Where a power supply's harness leaves its steel case, the sheet's edge would cut the insulation. This part protects the wires there and steadies them.

- Wires: 36, each 1.9 mm over the insulation. As they lie, the bundle is about 13.9 mm across. The plugs are already on, so nothing can be threaded over the end.
- Wall: 0.8 mm thick, with a notch 19 mm wide that ends in a half circle and is open at the other end. The bundle's axis is the half circle's centre.
- Once the part is in, a cover shuts the notch's open end 11.2 mm from that centre.
- Load: an installer's tug along the wires, in either direction. A cable tie on the bundle inside the wall bears on the part.
- It must be flame retardant.
- 200,000 a year.

With the plugs on, the ring has to open, so it has a 10° slit, 1.2 wide at the bore, and springs open by 0.7 for each 1.9 wire. Nylon 6, flame retardant, is springy enough for that and is moulded cheaply at this volume.

The notch's straight sides hold the ring shut. Its 13.6 bore is then 0.3 under the bundle, for a light grip; the wires can settle closer, so ties take the real pull.

Even in the notch the slit stays open, toward the cover. At 20° it would be 2.4 wide at the bore, and a 1.9 wire could slip out as it slipped in and rub on the cover's edge; at 10° it is narrower than a wire.

The tie inside the wall holds only against an outward pull: inward, nothing but the light grip would be left. So the harness's designer is asked for a second tie, 2.5 wide like the first, round the bundle outside the wall and close against the ring.

A groove 1.0 wide straddles the 0.8 wall, with an 18.8 neck in the 19 notch. Rims of 22 overlap the sheet by 1.5 round the half circle and pass the tug to it either way, and they clear the cover by 0.2. The rims are about as thick as they are deep, and the whole ring is only 3.8 long. The ends and bore have 0.1 of draft, the groove's flanks 0.05, and the groove's root is rounded to R0.3.

The model, in CadQuery:

```python
"""Bushing. A slit ring with a groove for the harness wall. It is sprung open over the wires; the wall's notch holds it shut, so that it grips them."""

import cadquery as cq

PLAY = 0.1
EXIT_D = 19
BUNDLE_D, BUSH_D, BUSH_FLANGE, BUSH_END, BUSH_SLIT, DRAFT = 13.6, 22, 1.4, 1.9, 10, 0.1  # all wires, squeezed by 0.3; the slit is narrower than a wire

bore, seat, rim, groove, end = BUNDLE_D / 2, EXIT_D / 2 - PLAY, BUSH_D / 2, BUSH_END - BUSH_FLANGE, BUSH_END
bushing = (
    cq.Workplane("XZ")
    .polyline([(bore, -end), (rim, DRAFT - end), (rim, -groove - DRAFT / 2), (seat, -groove), (seat, groove), (rim, groove + DRAFT / 2),
               (rim, end - DRAFT), (bore + DRAFT, end)])
    .close()
    .revolve(360 - BUSH_SLIT, (0, 0, 0), (0, 1, 0))
    .edges(cq.selectors.RadiusNthSelector(2))
    .fillet(0.3)
    .rotate((0, 0, 0), (0, 0, 1), BUSH_SLIT / 2)
)

result = bushing
```
